This is the floor of a small propeller-driven toy car, and everything else is fixed to it. Positions are in mm from its front edge and from the centre plane.

- Below: four axle blocks, each 9 across by 20 along, centred 15 either side at 16 and 104. Pupils glue them by hand, yet each must land within 0.1 of its place.
- Above: a battery holder 32 wide, from 4.5 to 62.5; four 8 × 8 posts centred 16 either side at 68 and 116; a motor stuck down from 105 to 124.
- The wheels' inner faces stand 24.5 from the centre plane and rise past the deck's underside. Their hubs run against the blocks' outer sides, with 0.8 of end float each way.
- A propeller sweeps past behind, nowhere nearer than 128.5.
- Each post presses down with 12.5 N. The axles carry the deck.
- Used indoors and dry. 50,000 a year.

The hard need is placing four blocks by hand within 0.1 mm. A flat board would leave that to the pupil's eye, so the underside has four housings, 9.2 × 20.2 mm and 1.5 mm deep. Their 0.2 mm of total play gives the 0.1 mm each way.

The board is pine strip, 44 × 4 mm, crosscut to 125 mm with the grain lengthwise. A router cuts all four housings from one zero, which keeps their spacing true. Its round cutter can't leave a square corner, so it runs out into a 3 mm relief at each one. Each relief is set out from the housing's size, so that its edge passes through the housing's corner. Set out from the block's size, it would stop 0.14 mm short and leave a square tip that the cutter can't reach. A 0.3 mm lead-in guides the block in.

The width leaves 2.5 mm to each wheel with the axle central, and 1.7 mm on one side when the axle has slid 0.8 mm across. The length carries the whole motor pad and stops 3.5 mm short of the propeller. Under the front posts the bending stress is 6.8 × 52 / 117 = 3 MPa, far below what pine bears along the grain. Above the housings, 2.5 mm of wood remains.

CAD program (OpenSCAD, mm):

```openscad
// Deck, drawn on end: z = 0 is its front edge, x = 0 its centre plane, and +y points to its upper side.

$fn = 96;

FRONT_AXLE_Y = 16;
WHEELBASE = 88;
AXLE_YS = [FRONT_AXLE_Y, FRONT_AXLE_Y + WHEELBASE];
PLANK_W = 44;
PLANK_T = 4;
ARRIS = 0.3;  // the long edges of the planed strips are eased
DECK_L = 125;
BLOCK_L = 20;
BLOCK_T = 9;
BLOCK_PITCH = 30;
HOUSING_DEPTH = 1.5;  // each block is let into the deck, which sets the end float and keeps the axles square
HOUSING_PLAY = 0.2;  // both sides together
HOUSING_LEAD_IN = 0.3;
HOUSING_CORNER = 0.5;  // of the lead-in
HOUSING_RELIEF_D = 3;  // the cutter runs out into each corner, to clear the block's edges
HOUSING_W = BLOCK_T + HOUSING_PLAY;
HOUSING_L = BLOCK_L + HOUSING_PLAY;
HOUSING_RELIEF_PITCH = [for (size = [HOUSING_W, HOUSING_L]) size - HOUSING_RELIEF_D * cos(45)];  // each relief passes through its housing's corner
BLOCK_PLACES = [for (y = AXLE_YS, side = [1, -1]) [side * BLOCK_PITCH / 2, y]];
eps = 0.01;

// A length of planed strip, its grain along z.
module strip(width, thickness, length) {
    linear_extrude(length)
        offset(r = ARRIS) offset(delta = -ARRIS)
            square([width, thickness], center = true);
}

// Places children at the four corners of a centred rectangle.
module at_corners(size) {
    for (x = [-1, 1], y = [-1, 1])
        translate([x * size[0] / 2, y * size[1] / 2]) children();
}

// Cutter for one housing, with the face that it opens at z = 0.
module housing() {
    translate([0, 0, -HOUSING_DEPTH])
        linear_extrude(HOUSING_DEPTH + eps) {
            square([HOUSING_W, HOUSING_L], center = true);
            at_corners(HOUSING_RELIEF_PITCH) circle(d = HOUSING_RELIEF_D);
        }
    // Lead-in, widening at 45 degrees
    hull()
        at_corners([HOUSING_W - 2 * HOUSING_CORNER, HOUSING_L - 2 * HOUSING_CORNER])
            translate([0, 0, -HOUSING_LEAD_IN - eps])
                cylinder(
                    h = HOUSING_LEAD_IN + 2 * eps,
                    r1 = HOUSING_CORNER - eps,
                    r2 = HOUSING_CORNER + HOUSING_LEAD_IN + eps
                );
}

difference() {
    strip(PLANK_W, PLANK_T, DECK_L);
    // Four blind housings for the axle blocks, and their lead-ins
    translate([0, -PLANK_T / 2, 0])
        rotate([90, 0, 0])
            for (place = BLOCK_PLACES)
                translate(place) housing();
}
```
